- Middle body section of an electric rod cylinder: joins the end pieces, carries 13.7 kN of tension and sheds most of about 300 W of motor heat.
- Datum: front end face and centreline, seen from the rear.
- End pieces, 144 mm square, sit flush at 0 and 500 mm. Each has a 129.9 mm spigot (9 mm long in front, 10 behind), M10 screws on a 115 mm square, a 5 mm dowel 50 mm left and 50 below, and an O-ring on a 137 mm square.
- Bonded bearing carrier, 129.95 mm across, at 337 to 368 mm; needs a stop in front.
- Stator, 130.2 mm across, at 368 to 438 mm, inserted from the rear. Its 4 mm key stands out 2 mm, 60° above the right.
- Cable receptacle on top, at 476.5 mm, 36 right: four M3 screws on a 20 mm square, leads in a 16 mm liner.
- Protective earth: the receptacle's earth lead ends in a ring terminal on the rear end face, 69.5 mm from the centreline, 45° below the right, under an M4 screw of its own. Its seat and both end faces stay bare of paint.
- Hosed down daily.
- 250 a year.

Five hundred millimetres of constant section, 250 times a year, suits an extrusion in 6063-T6; milled from solid, most of the blank would become chips. The bore is extruded at 129 mm. Both ends are then bored to 130 mm in one holding, so that the spigots and the motor share an axis. The 0.5 mm step left at 337 mm stops the bearing carrier.

The stator is 0.2 mm larger than its seat. It drops into the heated housing, and the shrink fit then carries its heat into the wall.

Seven voids lighten the thick corners, with 5.5 mm of wall outside them. They stay inside the O-rings' 137 mm square, so water can't enter at the ends. The eighth place stays solid: the receptacle's M3 holes end blind there, and the 4.5 mm keyway runs through it. The corner holes are extruded at 8 mm, then drilled and tapped M10, 29 mm deep.

CAD program (CadQuery, mm):

```python
"""Main housing. z = 0 is its front end face; z points to the rear and y is up.

Sizes named X_... count from the cylinder's mounting face, which lies HEAD_L in front of z = 0.
"""

import math
import cadquery as cq

FRAME = 144
CORNER_R = 3
HEAD_L = 56
HOUSING_L = 500
X_HOUSING = HEAD_L
X_BLOCK = X_HOUSING + HOUSING_L
SEAM = 0.4  # chamfer on both sides of each seam
PITCH = {3: 0.5, 4: 0.7, 6: 1, 8: 1.25, 10: 1.5}
BOLT = 10
BOLT_SQUARE = 115
BOLT_TAP = 29
CORNERS = [(u * BOLT_SQUARE / 2, v * BOLT_SQUARE / 2) for u, v in ((1, 1), (-1, 1), (-1, -1), (1, -1))]
DOWEL, DOWEL_L = 5, 16  # ISO 2338
DOWEL_TIGHT = DOWEL - 0.02
DOWEL_SEAT = DOWEL_L / 2
REAM_STOP = 1.5
HEAD_DOWEL = (-50, -50)
BLOCK_DOWEL = (-50, -50)
SEAT_D = 130  # stator seat and both spigots of the housing
HEAD_SPIGOT = 9
EXTRUDED_D = 129
VOID_WALL, VOID_RING_D, VOID_END, VOID_R = 5.5, 137, 48, 3  # seven voids keep the walls even
SCREW_PORT_D = 8  # as extruded; the ends are drilled true and tapped
STATOR_KEY_W = 4
STATOR_KEY_ANGLE = 60
STATOR_KEY_R, KEYWAY_PLAY = (SEAT_D - STATOR_KEY_W) / 2, 0.5  # its way is extruded; it only clocks the stator while that goes in
HOUSING_PILOT = HEAD_SPIGOT + 1
LEAD_IN = 1  # chamfer of the large spigots and bores
X_FRONT_BEARING = 391
WAVE_H = 4
CARRIER_LIP = 4
CARRIER_NOSE = 10
X_CARRIER = X_FRONT_BEARING - WAVE_H - CARRIER_LIP
SEAT_L = X_BLOCK - X_CARRIER - CARRIER_NOSE
SMALL_TAP = 11  # depth of the M4 threads
EARTH_R = 69.5
EARTH_ANGLE = -45
X_POWER = 532.5
CONNECTOR_Y = 36
FLANGE_HOLES = 20
PORT_D, PORT_TAP = 15.5, 8


def polar(r, angle):
    return r * math.cos(math.radians(angle)), r * math.sin(math.radians(angle))


def turned(points):
    """A solid turned about z from a half section through points (diameter, z)."""
    return cq.Workplane("XZ").polyline([(d / 2, z) for d, z in points]).close().revolve(360, (0, 0), (0, 1))


def stepped_hole(d, deep, core, drilled):
    """From z = 0 down: the finished size, the rest of the drilled hole and the drill's point."""
    return turned([(0, 0), (d, 0), (d, -deep), (core, -deep), (core, -drilled), (0, -drilled - 0.18 * core)]).val()


def blind(thread, tapped):
    return stepped_hole(thread, tapped, thread - PITCH[thread], tapped + 3 * PITCH[thread])


def plain_hole(d, deep):
    return cq.Workplane("XY").circle(d / 2).extrude(-deep).val()


def from_front(z, points):
    return [cq.Location((u, v, z), (180, 0, 0)) for u, v in points]


def from_rear(z, points):
    return [cq.Location((u, v, z)) for u, v in points]


def port(z, u):
    """On top of a body section, with x toward the rear."""
    return cq.Location(cq.Plane(origin=(u, FRAME / 2, z), xDir=(0, 0, 1), normal=(0, 1, 0)))


def holes(tool, locations):
    return cq.Workplane("XY").newObject([tool.moved(loc) for loc in locations])


FLANGE_SCREWS = [(u * FLANGE_HOLES / 2, v * FLANGE_HOLES / 2) for u, v in ((1, 1), (-1, 1), (-1, -1), (1, -1))]
EARTH_POINT = polar(EARTH_R, EARTH_ANGLE)

housing = (
    cq.Workplane("XY")
    .box(FRAME, FRAME, HOUSING_L, centered=(True, True, False))
    .edges("|Z").fillet(CORNER_R)
    .faces("|Z").edges().chamfer(SEAM)
)

void_top = FRAME / 2 - VOID_WALL
void_section = (
    cq.Sketch()
    .polygon([(0, 0), (VOID_END, 0), (VOID_END, void_top), (0, void_top), (0, 0)])
    .circle(VOID_RING_D / 2, mode="s")
    .vertices()
    .fillet(VOID_R)
)
void = cq.Workplane("XY").placeSketch(void_section).extrude(HOUSING_L)
mirrored_void = void.mirror("YZ")
for angle in (0, 90, 180, 270):
    housing = housing.cut(mirrored_void.rotate((0, 0, 0), (0, 0, 1), angle))
for angle in (90, 180, 270):  # solid under the receptacle, so that its screw holes stay blind
    housing = housing.cut(void.rotate((0, 0, 0), (0, 0, 1), angle))

keyway = (
    cq.Workplane("XY")
    .center(STATOR_KEY_R, 0)
    .rect(2 * (STATOR_KEY_W + KEYWAY_PLAY), STATOR_KEY_W + KEYWAY_PLAY)
    .extrude(HOUSING_L)
    .edges("|Z").fillet(0.5)
    .rotate((0, 0, 0), (0, 0, 1), STATOR_KEY_ANGLE)
)
screw_ports = cq.Workplane("XY").pushPoints(CORNERS).circle(SCREW_PORT_D / 2).extrude(HOUSING_L)
bore = turned([
    (0, 0), (SEAT_D + 2 * LEAD_IN, 0), (SEAT_D, LEAD_IN), (SEAT_D, HOUSING_PILOT),
    (EXTRUDED_D, HOUSING_PILOT), (EXTRUDED_D, HOUSING_L - SEAT_L),
    (SEAT_D, HOUSING_L - SEAT_L), (SEAT_D, HOUSING_L - LEAD_IN), (SEAT_D + 2 * LEAD_IN, HOUSING_L), (0, HOUSING_L),
])
housing = housing.cut(keyway).cut(screw_ports).cut(bore)

bolt_hole, screw_hole, earth_hole = blind(BOLT, BOLT_TAP), blind(3, PORT_TAP), blind(4, SMALL_TAP)
dowel_hole = plain_hole(DOWEL_TIGHT, DOWEL_SEAT + REAM_STOP)
power_port = port(X_POWER - X_HOUSING, CONNECTOR_Y)

housing = (
    housing
    .cut(holes(bolt_hole, from_front(0, CORNERS) + from_rear(HOUSING_L, CORNERS)))
    .cut(holes(dowel_hole, from_front(0, [HEAD_DOWEL]) + from_rear(HOUSING_L, [BLOCK_DOWEL])))
    .cut(holes(earth_hole, from_rear(HOUSING_L, [EARTH_POINT])))
    .cut(holes(plain_hole(PORT_D, FRAME / 4), [power_port]))
    .cut(holes(screw_hole, [power_port * cq.Location((u, v, 0)) for u, v in FLANGE_SCREWS]))
)

result = housing
```
